The first gear of a small servo's reduction sits on the motor's 1.0 mm shaft, which has a knurl 1.08 mm over its ridges, and turns at up to 22,000 rpm with 0.9 mN m at stall. It drives a 47-tooth wheel of module 0.2, 20 degree pressure angle and profile shift -0.6, 9.62 mm over the tips, on centres of 5.6 mm; that wheel's face lies 0.2 to 1.1 mm above the pinion's underside, and another wheel passes 2.5 mm above it. The mesh is greased and works in humid air, and 500,000 pinions are needed a year.

Centres of 5.6 mm and a 47-tooth wheel leave nine teeth. Nine plain teeth would be undercut at 20 degrees, which takes a shift of (17 - 9) / 17 = 0.47 to avoid; the +0.6 that matches the wheel covers it. The tips reach 2.38 mm.

The load is small, 0.9 N mm / 0.9 mm = 1 N on the tooth, so moulded nylon is enough. A diaphragm gate over the bore fills the ring evenly.

Holding on to the shaft is harder than driving the wheel. Only 0.24 mm of rim is left under the teeth, so the bore is just 0.02 mm tight on the plain shaft and the knurl bites for the torque. The pinion is 2.0 mm tall, over twice the wheel's face, to give that grip length. A 0.08 mm chamfer at the bottom of the bore starts it on the shaft.

The model, in build123d:

```python
"""Motor pinion."""

from math import acos, cos, pi, radians, sin, tan
from typing import NamedTuple
from build123d import *

PRESSURE_ANGLE = 20
THINNING, ROOT_CLEARANCE, WHEEL_ROOT = 0.05, 0.2, 0.85  # in modules
FINE_THINNING, FINE_CLEARANCE = 0.15, 0.3  # the first mesh's wheel and roots, which leave room for the motor's seat to stray


class Teeth(NamedTuple):
    module: float
    count: int
    shift: float
    tip_r: float
    root_r: float
    thinning: float = THINNING


def mesh(module, pinion, wheel, shift, pinion_d, wheel_d, wheel_thinning=THINNING, clearance=ROOT_CLEARANCE):
    """A pinion and its wheel, with their tip diameters. Their shifts cancel, so the centres stay standard."""
    reach = module * ((pinion + wheel) / 2 - clearance)
    return Teeth(module, pinion, shift, pinion_d / 2, reach - wheel_d / 2), Teeth(module, wheel, -shift, wheel_d / 2, reach - pinion_d / 2, wheel_thinning)


STAGE_1 = mesh(0.2, 9, 47, 0.6, 2.38, 9.62, FINE_THINNING, FINE_CLEARANCE)  # contact ratio 1.40, and 1.16 with the centres 0.05 wide
PINION_HEIGHT = 2.0
PINION_PRESS = 0.02
MOTOR_SHAFT_D = 1.0


def polar(r, angle):
    return r * cos(angle), r * sin(angle)


def gear_plan(teeth):
    """Involute teeth. A pinion has a tooth on +x and round roots; a wheel has a gap there, and its teeth flare into parabolic roots."""
    alpha, pitch = radians(PRESSURE_ANGLE), 2 * pi / teeth.count
    base, root, tip = teeth.module * teeth.count / 2 * cos(alpha), teeth.root_r, teeth.tip_r
    at_base = (pi / 2 + 2 * teeth.shift * tan(alpha) - teeth.thinning) / teeth.count + tan(alpha) - alpha
    is_pinion = teeth.shift > 0
    foot = base if is_pinion else max(base, root + WHEEL_ROOT * teeth.module)
    radii = [foot + (tip - foot) * (k / 4) ** 1.5 for k in range(5)]
    flank = [(r, at_base - tan(acos(base / r)) + acos(base / r)) for r in radii]
    with BuildSketch(mode=Mode.PRIVATE) as plan:
        with BuildLine():
            for n in range(teeth.count):
                middle = pitch * (n if is_pinion else n + 0.5)
                rising = [polar(r, middle - half) for r, half in flank]
                falling = [polar(r, middle + half) for r, half in reversed(flank)]
                Spline(*rising)
                RadiusArc(rising[-1], falling[0], -tip)
                Spline(*falling)
                root_curve = ThreePointArc if is_pinion else Spline
                root_curve(falling[-1], polar(root, middle + pitch / 2), polar(foot, middle + pitch - flank[0][1]))
        make_face()
    return plan.sketch


with BuildPart() as pinion:
    with BuildSketch():
        add(gear_plan(STAGE_1[0]))
        Circle((MOTOR_SHAFT_D - PINION_PRESS) / 2, mode=Mode.SUBTRACT)
    extrude(amount=PINION_HEIGHT)
    chamfer(pinion.edges().group_by(Axis.Z)[0].sort_by(SortBy.LENGTH)[-1], 0.08)

result = pinion.part
```
